Thin panels close the lower band of a machine guard, and 400 of these strips a year hold their upper and lower edges. Each strip lies along a slotted aluminium rail, in a bay 443 mm long between two uprights. The rail's slot is 8.2 mm wide with lips 4.5 mm thick; the panel is 5 mm thick, centred on the slot, with its edge 8 mm from the rail's face. The rail is 40 mm wide. It all goes together by hand, and a panel must come out again once the rail above is off.

The strip has the same section from end to end, so it is extruded in 6063 and sawn to 442 mm. The year's 177 m need only a simple solid die, and no hole or screw is added. A strip exactly as long as its bay won't go in between the uprights if it is sawn even 0.5 mm long. So this one is 1 mm shorter and sawn to ±0.5 mm, which leaves 0.5 to 1.5 mm of end play.

A tongue 7.9 mm wide stands in the 8.2 mm slot. It is 4 mm deep, less than the 4.5 mm lips, so it pushes straight in and lifts straight out.

The body is 20 mm wide and 15 mm high. Its groove is 7 mm deep, which puts the floor 8 mm from the rail, where the panel's edge belongs. At 5.4 mm wide it gives the 5 mm panel 0.4 mm of play. The walls beside it are 7.3 mm thick.

CAD program (build123d, mm):

```python
"""Bay bead."""

from functools import cache
from build123d import *

CELL_W = 1340
PROFILE_W = 40
SLOT_W = 8.2
BAND_H, MULLION_X = 150, 167
BEAD_H = 15
BEAD_W = 20
GROOVE = 7
BAND_T = 5
GROOVE_PLAY = 0.4
END_PLAY = 1  # so that a bead sawn 0.5 too long still goes in between the uprights
HALF = PROFILE_W / 2
GUARD_W = CELL_W - 2 * PROFILE_W
BAY_W, MID_BAY_W = GUARD_W / 2 - MULLION_X - HALF, 2 * (MULLION_X - HALF)


@cache
def make_bead(length):
    """Bead for a panel of the band: its tongue stands in a slot, its groove opens along y."""
    with BuildPart() as bead:
        with BuildSketch():
            Rectangle(BEAD_W, BEAD_H, align=(Align.CENTER, Align.MIN))
            Rectangle(SLOT_W - 0.3, 4, align=(Align.CENTER, Align.MAX))
            with Locations((0, BEAD_H)):
                Rectangle(BAND_T + GROOVE_PLAY, GROOVE, align=(Align.CENTER, Align.MAX), mode=Mode.SUBTRACT)
        extrude(amount=length)
    return bead.part


BEADS = {"Rear bead": GUARD_W, "Bay bead": BAY_W - END_PLAY, "Middle bead": MID_BAY_W, "Short bead": BAND_H - 2 * BEAD_H}

result = make_bead(BEADS['Bay bead'])
```
